Sealant drips and strings must be kept off the rails and belt inside a machine's cross beam. Design the strip that covers them while the carriage travels past.

Measure from the rails' seat and the beam's middle. The carriage's plate runs 21 mm in front of the seat, and the unit it carries begins at 28 mm. Four arms join the two, passing above and below the strip, with their inner faces 30.2 mm from the middle. The strip rests on a block at each end, 23 mm in front of the seat, with M4 threads 290 mm either side of mid-length and 17.5 mm above and below the middle. The blocks' sides rise past the strip's edges, 29.8 mm from the middle. End plates stand 592 mm apart. It carries no load but its own weight, and must come out for service with the carriage and its unit in place. Quantity: 300 a year.

The strip lives in a 7 mm gap between carriage plate and unit. At 3 mm thick it keeps 2 mm of air on both sides. It is 59 mm wide, which leaves 0.7 mm to the arms and 0.3 mm to the blocks' sides, and 591.4 mm long, so it goes in between the end plates.

A constant section suits extrusion in 6063-T6, sawn, drilled and powder coated. Six shallow grooves, 1.2 x 0.5 mm, run along the front. Four 4.5 mm holes take the M4 screws at the ends. Nothing holds the strip between them, so with one end plate off and the screws out it draws out sideways behind the unit.

The long free span is the trade-off. Over 580 mm, with both ends screwed flat to their blocks, a push of about 17 N at the middle bends the strip by 2 mm, onto the carriage's plate if the carriage is there. A thicker strip would be stiffer but would use up the air gap. Its own weight acts across the 59 mm width, where it is stiff.

CAD program (CadQuery, mm):

```python
"""Beam cover. Draws out sideways behind the unit on the carriage. Its back is z = 0, 23 mm in front of the rails' seat; x runs along the beam."""

import cadquery as cq

CLEAR = {3: 3.4, 4: 4.5, 5: 5.5, 6: 6.6}
HALF_W = 300
BEAM_END_T = 4
X_SEAT_Y = 26
BEAM_HALF = HALF_W - BEAM_END_T
COVER_T = 3
X_COVER_HALF = 29.5
COVER_SCREW_V = 17.5
GROOVES, GROOVE_PITCH, GROOVE = 6, 4.5, (1.2, 0.5)
COVER_BLOCK = (12, 61, X_SEAT_Y - COVER_T)
COVER_BLOCK_U = BEAM_HALF - COVER_BLOCK[0] / 2

length = 2 * (BEAM_HALF - 0.3)

cover = (
    cq.Workplane("XY")
    .box(length, 2 * X_COVER_HALF, COVER_T, centered=(True, True, False))
    .faces(">Z")
    .workplane(origin=(0, 0, COVER_T))
    .rarray(1, GROOVE_PITCH, 1, GROOVES)
    .rect(length, GROOVE[0])
    .cutBlind(-GROOVE[1])
    .rarray(2 * COVER_BLOCK_U, 2 * COVER_SCREW_V, 2, 2)
    .hole(CLEAR[4])
)

result = cover
```
